A coffee machine's sheet-metal hood locks onto its column by dropping over four headed studs and sliding 10 mm. This part is the stud's head and neck, fixed to the column by a rivet through its middle.

- Datum: column's top surface, rivet's axis
- Rivet: 3 mm
- Hood flange: 0.91 thick, lying on the column; entry hole 11.6 across, then a slot 7.2 wide
- Locked, the hood may shift sideways by 1 mm each way at most and lift by 0.5 at most
- Uplift: 35 N on each rear stud
- The hood is fitted blind, so it must find its own way on
- Damp, near steam
- Four in each machine, 12,000 a year

Fitting blind decides the shape. The head is 10 mm across, with 0.8 mm to spare all round in the entry hole, and its top edge is coned so the hole slides over it. The underside is a cone too. If the hood comes in slightly high, the slot's edges ride down it.

The neck is 6 mm across and 1 mm high. That leaves 0.6 mm a side in the slot, and the centred hood can rise 0.36 mm before it meets the lower cone. The head overlaps the slot by 1.4 mm a side, ample for 35 N.

Total height is 3.3 mm, with a 3.2 mm bore for the rivet. At 12,000 a year, turning from 10 mm bar in 304 stainless beats cold heading. With a 2 mm parting cut, about 2 g a piece goes into chips, some 25 kg a year, and that costs far less than a set of heading tools.

The part in FreeCAD (millimetres):

```python
"""Centring washer."""

import FreeCAD as App
import Part
from FreeCAD import Vector

RIVET_HOLE = 3.2
WASHER_D, WASHER_H, NECK_D, NECK_H, WASHER_LEAD = 10, 3.3, 6, 1, 0.9  # cones above and below the head lead the hood on

bore, neck, head = RIVET_HOLE / 2, NECK_D / 2, WASHER_D / 2

profile = Part.makePolygon([
    Vector(bore, 0, 0),
    Vector(neck, 0, 0),
    Vector(neck, 0, NECK_H),
    Vector(head, 0, NECK_H + WASHER_LEAD),
    Vector(head, 0, WASHER_H - WASHER_LEAD),
    Vector(head - WASHER_LEAD, 0, WASHER_H),
    Vector(bore, 0, WASHER_H),
    Vector(bore, 0, 0),
])

result = Part.Face(profile).revolve(Vector(0, 0, 0), Vector(0, 0, 1), 360)
Part.show(result)
```
